One end stop of a linear actuator is a rubber ring, 14.5 mm long with a 12 mm hole, squeezed into the body's 25.4 mm bore, and its free face must lie 37.5 mm from the body's end. This part fills the room between that ring and the end head, whose spigot, 24.4 mm across with a 0.5 mm chamfer round its end, reaches 4 mm into the bore and has an 18 mm opening. A screw 9.5 mm across, with an 11 mm sleeve at its end, turns inside, and a stalled motor can push 2.7 kN through the stop; the yearly need is 1,000.

The length follows from the stop: 37.5 − 14.5 − 4 = 19 mm. The rest is a plain tube, turned from 6061-T6.

An outside diameter of 25 mm slides into the 25.4 mm bore and keeps the tube central. The 18 mm hole matches the spigot's opening, so the two faces meet all round, and it leaves 3.5 mm all round the sleeve. The rubber ring rests on a face 3.5 mm wide, less the chamfers.

All edges have 0.5 mm chamfers, which help the tube into the bore. With the spigot's own chamfer, they leave a ring of contact from 19 to 23.4 mm across, about 147 mm², so the stall force presses with 2,700 / 147 = 18 MPa. Aluminium carries that easily.

The model, in FreeCAD:

```python
"""Spacer, along z. Its face at z = 0 meets the spigot, 4 mm inside the body's end."""

import FreeCAD as App
import Part
from FreeCAD import Vector

LEAD_IN = 0.5
SHOULDER_D = 18
NUT_L = 19
SPACER_D, SPACER_BORE, SPACER_L = 25, SHOULDER_D, NUT_L  # at the actuator's other end stop, the screw's nut takes up this length
outside = SPACER_D
bore = SPACER_BORE
length = SPACER_L
edge = LEAD_IN

part = Part.makeCylinder(outside / 2, length)
part = part.cut(Part.makeCylinder(bore / 2, length + 2, Vector(0, 0, -1)))
if edge:
    part = part.makeChamfer(edge, [e for e in part.Edges if isinstance(e.Curve, Part.Circle)])

result = part
Part.show(result)
```
